- Joins a hand knob to a friction wheel through the wall of a carriage.
- Datum: the wheel's outer face, measured outward.
- Wheel: bore 10 from −16 to 9, with an M4 set screw at −12.5.
- Two bearings 6900, bore 10 and 6 wide, at 9 to 15 and 48 to 54.
- Knob: begins at 54, with a bore 10 across and 22 deep and an M5 set screw at 67.
- The wheel is pressed sideways with 400 N at −4.5 and slips at no more than 0.9 N m.
- The shaft slides in last, from outside, through both bearings and into the wheel. It must come out again after years of use.
- 40 a year.

Since it is threaded through two bearings and a wheel at assembly, the shaft has to be one plain diameter with no shoulder. I make it 9.98, ground centreless, so it slides into 10 mm bores by hand. It is 91 long, from the wheel's inner end to 1 short of the knob's bore, so the knob seats on the bearing and not on the shaft.

The wheel overhangs the near bearing's middle by 16.5: 400 × 16.5 / 98 = 67 MPa in bending, which C45 takes without hardening. Two flats 0.5 deep receive the set screws. They pass the torque, and the burrs that the screws raise stay below the round, so the shaft still draws out. The work is sawing, two flats and one pass through the grinder.

The model, in FreeCAD:

```python
"""Drive shaft."""

import FreeCAD as App
import Part
from FreeCAD import Vector

ROLLER_W = 9
SMALL_BORE = 10
PRESS = 0.02
WHEEL_HUB_L = 7
DRIVE_OUT = 54
KNOB_BORE_L = 22
KNOB_SCREW = 13
SHAFT_FLAT = 0.5


def block(x0, x1, y0, y1, z0, z1):
    return Part.makeBox(x1 - x0, y1 - y0, z1 - z0, Vector(x0, y0, z0))


WHEEL_FROM = -ROLLER_W - WHEEL_HUB_L


def shaft_flats(out):
    return [(WHEEL_FROM, WHEEL_FROM + WHEEL_HUB_L), (out + KNOB_SCREW - 5, out + KNOB_BORE_L - 1)]


out = DRIVE_OUT

shaft = Part.makeCylinder((SMALL_BORE - PRESS) / 2, out + KNOB_BORE_L - 1 - WHEEL_FROM, Vector(0, 0, WHEEL_FROM))
for z0, z1 in shaft_flats(out):
    shaft = shaft.cut(block(SMALL_BORE / 2 - SHAFT_FLAT, SMALL_BORE, -5, 5, z0, z1))

result = shaft
Part.show(result)
```
